Upright levers on a mower's two lift shafts are pushed by tie bars to raise the cutting deck, and they work in pairs inside a 30 mm wide channel formed by the bars. Each is fixed to a 35 mm steel tube and carries, 82 mm from the tube's axis, a 12 mm pin in a bought flanged bush: 14 mm outside, 9 mm long overall, with a 20 mm flange 1 mm thick. A web closes the channel's top, starting 26 mm from the pin. If the deck jams and the actuators stall, each lever takes up to 1 kN at the pin, square to its length. The shafts swing 60 degrees in wet grass, and we need 2,400 levers a year.

The bush decides the thickness: below its flange it is 8 mm long, so an 8 mm plate supports all of it. Two such levers with their flanges fit the 30 mm channel side by side.

I laser-cut the lever from S355 as a taper between two rounds. The 27 mm radius at the tube leaves over 9 mm of steel round a 35.3 mm hole, enough for a weld all round. The 16 mm radius at the pin leaves 9 mm round the bush and swings clear of the web, 26 mm away.

At the edge of the large round the arm is 55 mm and the section about 47 x 8 mm, so 1 kN gives some 19 MPa. Strength is ample; alignment matters more. The bush's hole is therefore reamed to 14 mm after welding, in line with its twin, so that the pin runs freely through both.

The part in build123d (millimetres):

```python
"""Lift crank."""

import math
from build123d import *

def sin(a): return math.sin(math.radians(a))


def cos(a): return math.cos(math.radians(a))


LEVER = 8
CRANK = 82
LEVER_HUB_R, LEVER_TIP_R, LEVER_BORE = 27, 16, 35.3
PIN_BUSH = (12.06, 14, 9, 20, 1)


def wrapped(circles):
    """A taut outline round circles (x, y, r), listed anticlockwise."""
    spots = [((a[0] + a[2] * cos(n), a[1] + a[2] * sin(n)), (b[0] + b[2] * cos(n), b[1] + b[2] * sin(n))) for a, b, n in runs(circles)]
    with BuildSketch() as outline:
        with BuildLine():
            for (start, end), (following, _) in zip(spots, spots[1:] + spots[:1]):
                run = Line(start, end)
                TangentArc(end, following, tangent=run % 1)
        make_face()
    return outline.sketch


def runs(circles):
    """Each straight run round the circles: from, to, and the angle of its outward normal."""
    return [(a, b, math.degrees(math.atan2(b[1] - a[1], b[0] - a[0]) - math.acos((a[2] - b[2]) / math.dist(a[:2], b[:2]))))
            for a, b in zip(circles, circles[1:] + circles[:1])]


length = CRANK

with BuildPart() as lever:
    extrude(wrapped([(0, 0, LEVER_HUB_R), (length, 0, LEVER_TIP_R)]), amount=LEVER / 2, both=True)
    Hole(LEVER_BORE / 2)
    with Locations((length, 0)):
        Hole(PIN_BUSH[1] / 2)

result = lever.part
```
